- Carries heat from four power transistors up to a flat aluminium plate.
- Each transistor body is 10.4 x 9.9 mm. They stand two by two, 14 mm apart along the 10.4 mm side and 11 mm along the other, centre to centre.
- Fixed stops leave 1.4 mm between their tops and the plate. The plate may bow outward, which opens the gap to 1.6 mm.
- The transistors lose about 1.4 W together at full current. Their solder joints must not be overloaded by the squeeze.
- An insulating film on the plate begins 11.5 mm from the centre of the group, on one of the sides where the 11 mm pitch counts.
- Plate at about 80 °C, with vibration. It must stay in place on the plate while the unit is put together.
- Yearly need: 100,000.

The gap varies, and the transistors cannot take much force, so the filler must be soft. I choose a ceramic-filled silicone gel of 2 W/mK and 30 Shore 00, die cut from sheet. Its own tack holds it to the plate.

It is 2 mm thick when free. Squeezed to 1.4 mm it gives 30 percent, and with the plate bowed to 1.6 mm still 20 percent, so it keeps contact in both cases.

The four bodies together cover 24.4 x 20.9 mm. One pad of 25 x 21 mm spans them all with one placement in place of four and, before it is squeezed, ends 1 mm short of the film. Its 1 mm corner radii miss only the very tips of the outer bodies.

The tops add up to 412 mm². Even if all the heat goes up, the pad adds only 1.4 x 0.0014 / (2 x 0.000412) = 2.4 K.

CAD program (FreeCAD, mm):

```python
"""Thermal pad."""

import FreeCAD as App
import Part
from FreeCAD import Vector

PAD_L = 25
PAD_W = 21
PAD_R = 1
PAD_T = 2

pad = Part.makeBox(PAD_L, PAD_W, PAD_T, Vector(-PAD_L / 2, -PAD_W / 2, 0))
corner_edges = [
    e for e in pad.Edges
    if abs(e.BoundBox.ZLength - PAD_T) < 1e-4
]
pad = pad.makeFillet(PAD_R, corner_edges)

result = pad
Part.show(result)
```
